- Holds a camera and a lamp that watch a robot's tool, both looking forward.
- Datum: on the mounting axis, at the top of the socket; x left, y rearward, z up.
- Socket below: 12 mm bore, 33 deep. An M5 thumb screw presses from the front at z −25, and the whole housing can be turned and lifted out by hand.
- Camera: 19 mm diameter, 42 mm body, lead at the rear; its hood, 24 mm across and 9 mm long, stands in front of the housing.
- Lamp: 20.8 × 13.8 mm, 3 mm thick, its eight LEDs 1.5 mm proud.
- One sealed M10 × 1 socket at the back serves both; thread 6 mm.
- The tool arm's face stands at x 11, from y −16 rearward.
- Tilts through 180°; rain and knocks. 30 a year.

Camera and lamp sit side by side, which keeps the housing only 23 mm high. It is milled from one block of 6061 with its stem. The stem then has no joint that could work loose, and the metal carries off the lamp's heat.

The body is 50 × 86 mm and ends at x 9, 2 mm off the tool arm. The camera's 19.1 mm bore leaves just under 2 mm of wall above and below. An M6 thread from the side lets a screw clamp the camera once its picture is level. The bore itself doesn't seal: rain can creep through the 0.05 mm gap round the camera to the leads, so the hood is bedded on the front in silicone, and the picture levelled before that sets. On the side away from the lamp the block's rounded edge leaves only 0.45 mm of flat round the bore, so the silicone must fill the wedge under the hood there. To change the camera, the silicone is cut. The lamp lies in a 21 × 14 mm recess, 5 mm deep. With its LEDs it is 4.5 mm deep, so they lie 0.5 mm inside the front; from a recess of 4 mm they would stand 0.5 mm out, where knocks reach them.

Both leads must reach one socket. A 5 mm hole runs back from the lamp and a 6 mm hole forward from the socket, and they meet the camera's lead in a pocket milled from the side. A cover let 2 mm into that side closes it. Rain must not get in here either, so the cover and the M6 screw's thread are set in sealant, and the lamp, which has a gap of 0.1 mm all round, is glued into its recess. The stem is 11.96 mm across and 32 mm long, so it stops 1 mm above the socket's floor.

The part in build123d (millimetres):

```python
"""Lamp housing. Holds the tool camera and its lamp; the origin is the root of its stem."""

import math
from build123d import *

X = Vector(1, 0, 0)
Y = Vector(0, 1, 0)
CUT = Mode.SUBTRACT
THREADS = {2: (0.4, 2.4, 3.8, 1.5), 3: (0.5, 3.4, 5.5, 2.5), 4: (0.7, 4.5, 7, 3), 5: (0.8, 5.5, 8.5, 4), 6: (1, 6.6, 10, 5), 8: (1.25, 9, 13, 6)}
SLIP = 0.04
SMALL_PLUG = 10
LAMP_BOX, LAMP_LENS, LAMP_X, LAMP_SCREW, LAMP_WAY_Z = (-41, 9, -78, 8, 23), -29, -4, (-42, 9), 15.5  # from the stem: x, y and height
LAMP_COVER = (-72.5, 5, 1.5, 21.5)
LAMP_COVER_T = 2
LAMP_COVER_HOLES = [(-68.5, 5), (-12, 18.5)]
STEM_D = 12
LAMP_STEM = 32


def at_x(x):
    return Plane.YZ.offset(x)


def at_y(y):
    """Sketch plane in x and z that faces forward."""
    return Plane.XZ.offset(-y)


def at_z(z):
    return Plane.XY.offset(z)


def on(plane, spots):
    return [plane.from_local_coords(spot) for spot in spots]


def outline(plane, corners):
    """A face through the corners (u, v) or (u, v, radius)."""
    if sum(a[0] * b[1] - b[0] * a[1] for a, b in zip(corners, corners[1:] + corners[:1])) < 0:
        corners = corners[::-1]
    points, turns, edges = [Vector(c[0], c[1]) for c in corners], [], []
    for k, corner in enumerate(corners):
        p, r = points[k], corner[2] if len(corner) > 2 else 0
        back, ahead = (points[k - 1] - p).normalized(), (points[(k + 1) % len(points)] - p).normalized()
        half = math.radians(back.get_angle(ahead)) / 2
        turns.append((p + back * r / math.tan(half), p + (back + ahead).normalized() * (r / math.sin(half) - r), p + ahead * r / math.tan(half)) if r else (p,))
    for turn, following in zip(turns, turns[1:] + turns[:1]):
        if len(turn) == 3:
            edges.append(Edge.make_three_point_arc(*turn))
        if (following[0] - turn[-1]).length > 1e-6:
            edges.append(Edge.make_line(turn[-1], following[0]))
    return Face(Wire(edges)).moved(plane.location)


def oblong(plane, u0, u1, v0, v1, r=0):
    return outline(plane, [(u0, v0, r), (u1, v0, r), (u1, v1, r), (u0, v1, r)])


def discs(plane, d, spots=((0, 0),)):
    return [Face(Wire.make_circle(d / 2, Plane(p, z_dir=plane.z_dir))) for p in on(plane, spots)]


def hole(points, way, steps):
    """Cuts holes of the half section steps: (radius, depth)."""
    tool = Solid.revolve(outline(Plane.XZ, [(0, 0), *steps]), 360, Axis.Z)
    add([tool.moved(Plane(p, z_dir=way).location) for p in points], mode=CUT)


def hole_end(d, depth, blind):
    return [(d / 2, depth), (0, depth + blind * d / 2 / math.tan(math.radians(70)))]


def drilled(points, way, d, depth, blind=False):
    hole(points, way, [(d / 2, 0), *hole_end(d, depth, blind)])


def tapped(points, way, size, depth, blind=True, pitch=None):
    pitch = pitch or THREADS[size][0]
    pilot = [((size - pitch) / 2, depth), *hole_end(size - pitch, depth + 2 * pitch, True)] if blind else [(0, depth)]
    hole(points, way, [(size / 2, 0), (size / 2, depth), *pilot])


def camera_bore(x, front, z):
    drilled([(x, front, z)], Y, 19.1, 42, blind=True)


x0, x1, front, back, h = LAMP_BOX
seam = x1 - LAMP_COVER_T
with BuildPart() as part:
    extrude(oblong(at_z(0), x0, x1, front, back, 2), h)
    extrude(discs(at_z(0), STEM_D - SLIP), -LAMP_STEM)
    extrude(oblong(at_y(front), LAMP_X - 10.5, LAMP_X + 10.5, 4.5, h - 4.5, 2.5), -5, mode=CUT)  # the lamp's LEDs lie 0.5 inside
    extrude(oblong(at_x(x1), *LAMP_COVER, 3.2), -LAMP_COVER_T, mode=CUT)
    extrude(oblong(at_x(seam), -30, -15, 7, 19, 4.2), LAMP_LENS - seam, mode=CUT)  # room where the leads of lamp and camera meet
    camera_bore(LAMP_LENS, front, h / 2)  # the camera's hood is bedded on the front in silicone
    drilled([(LAMP_X, front + 5, LAMP_WAY_Z)], Y, 5, 47)  # the lamp's leads
    tapped([(LAMP_LENS, back, LAMP_WAY_Z)], -Y, SMALL_PLUG, 7, pitch=1)
    drilled([(LAMP_LENS, back, LAMP_WAY_Z)], -Y, 6, back - front - 42)
    tapped([(seam, *LAMP_SCREW)], -X, 6, seam - LAMP_LENS - 7, False)
    tapped(on(at_x(seam), LAMP_COVER_HOLES), -X, 2, 5)

result = part.part
```
